A toy robot's two legs must click into place every 30° as they swing through 90°, and one part between them does this for both. Make 60,000 a year.

Datum: centre of the mounting boss's face; x across the body, y backward, z up, in mm.

- Boss: diameter 4.6, with a tip of diameter 3.6 standing 1 proud. An ST2.2 screw passes through, and the back cover clamps at y = 2.3.
- Leg flanges: diameter 11, axis at y = −5.7, z = 0, from x = ±10.6 to ±13.6. Each has four notches, 0.5 deep and 0.7 wide at the floor, with sides 30° from radial.
- Walls of the body start at x = ±13.8.
- Leg journals: diameter 6.4 on the same axis, in cradles open to the rear between x = ±2.6 and ±5.2. They must not escape backward.
- Holding torque: about 200 N mm a leg, over years of play without grease.

One leaf spring across both hips does the work, screwed down at its middle. Acetal suits it because it springs back and slides dry on the flanges. Moulding forms springs, noses and pads in one shot.

Each nose reaches y = −1.0, which is 0.3 mm past the notch floor, so it presses on the floor at rest. Its tip is 0.6 mm wide and the floor 0.7 mm, which leaves 0.05 mm on each side: at a radius of 5 mm, the leg can still rock about 0.6° each way before a side of the notch stops it. On the flange's rim the nose is bent 0.8 mm from its free place. Taken as a uniform leaf, 1.65 mm thick and 9.4 mm long, the root strain is 3 × 1.65 × 0.8 / (2 × 9.4²) = 2.2 %. To spread that strain the leaf tapers from 11 to 5.4 mm wide and from 1.65 to 1.2 mm thick. The 200 N mm remains to be tested.

A 3.7 mm recess fits over the boss's tip and centres the leaf. Two pads beside the hub reach to 0.1 mm behind the journals and close the cradles.

CAD program (CadQuery, mm):

```python
"""Hip detent."""

import math
import cadquery as cq

DRAFT = 0.7
RUN = 0.2  # play on the diameter where a pin, stub or ball turns in a moulding
CLEAR_D = 2.4
BOSS_D = 4.6
SPIGOT_PLAY = 0.1
LEAD_IN = 0.3
TIP_D = 3.6
TIP_H = 1
CLICK_DEEP = 0.5
CLICK_PRELOAD = 0.3
HIP_FLANK = 30
LEAF_W = 11
LEAF_HUB_T = 2.3
FLANGE_D = 11
FLANGE_X = (10.6, 13.6)
JOURNAL_D = 6.4
CRADLE_PAD = (3, 4.4, -1.5, 1.5)  # x, z on the hip detent, which closes the cradle behind
HIP_LEAF_Y, HIP_LEAF_T, HIP_LEAF_TIP_W = 5.7, (1.65, 1.2), 5.4  # a tapered leaf: thickness at root and tip


def box(u0, u1, v0, v1):
    return [(u0, v0), (u1, v0), (u1, v1), (u0, v1)]


def whole(half):
    """A symmetric outline from its half, which starts and ends on the centre line."""
    points = half + [(-u, v) for u, v in half[-2:0:-1]]
    return [p for k, p in enumerate(points) if p[0] or p[1] != points[k - 1][1]]


def leaf_tip_seat(play):
    """The seat in the leaf for the tip of a boss, which locates it."""
    r, end = (TIP_D + play) / 2, TIP_H + play
    return (
        cq.Workplane("XY")
        .polyline([(0, 0), (r, 0), (r, end - LEAD_IN), (r - 0.2, end), (0, end)])
        .close()
        .revolve(360, (0, 0), (0, 1))
    )


def flanks(tip, half, long, flank):
    """A nose or notch that points to -y, as y, z."""
    wide = half + long * math.tan(math.radians(flank))
    return [(tip, -half), (tip + long, -wide), (tip + long, wide), (tip, half)]


def make_hip_detent():
    """A leaf across both hips."""
    tip, end, (root_t, tip_t) = FLANGE_D / 2 - CLICK_DEEP - HIP_LEAF_Y - CLICK_PRELOAD, FLANGE_X[1] - 0.2, HIP_LEAF_T
    leaf = (
        cq.Workplane("XY")
        .polyline(whole([(0, 0), (end, 0), (end, tip_t), (FLANGE_X[0], tip_t), (BOSS_D / 2 + 0.3, root_t), (BOSS_D / 2 - 0.3, LEAF_HUB_T), (0, LEAF_HUB_T)]))
        .close()
        .extrude(LEAF_W, both=True)
    )
    nose = (
        cq.Workplane("YZ", origin=(FLANGE_X[0] + 0.2, 0, 0))
        .polyline(flanks(tip, 0.3, 0.2 - tip, HIP_FLANK))
        .close()
        .extrude(end - 0.2 - (FLANGE_X[0] + 0.2))
    )
    pad = (
        cq.Workplane("XZ", origin=(0, 0.2, 0))
        .polyline(box(*CRADLE_PAD))
        .close()
        .extrude(0.2 - ((JOURNAL_D + RUN) / 2 - HIP_LEAF_Y), taper=DRAFT)
    )
    edge = [(BOSS_D / 2, LEAF_W / 2), (FLANGE_X[0], HIP_LEAF_TIP_W / 2), (end + 1, HIP_LEAF_TIP_W / 2)]
    plan = (
        cq.Workplane("XZ")
        .polyline(whole([(0, LEAF_W / 2), *edge, *((x, -z) for x, z in edge[::-1]), (0, -LEAF_W / 2)]))
        .close()
        .extrude(3, both=True)
    )
    bore = cq.Workplane("XZ").circle(CLEAR_D / 2).extrude(3, both=True)
    return (
        leaf.union(nose)
        .union(nose.mirror("YZ"))
        .union(pad)
        .union(pad.mirror("YZ"))
        .intersect(plan)
        .cut(bore)
        .cut(leaf_tip_seat(SPIGOT_PLAY))
    )


result = make_hip_detent()
```
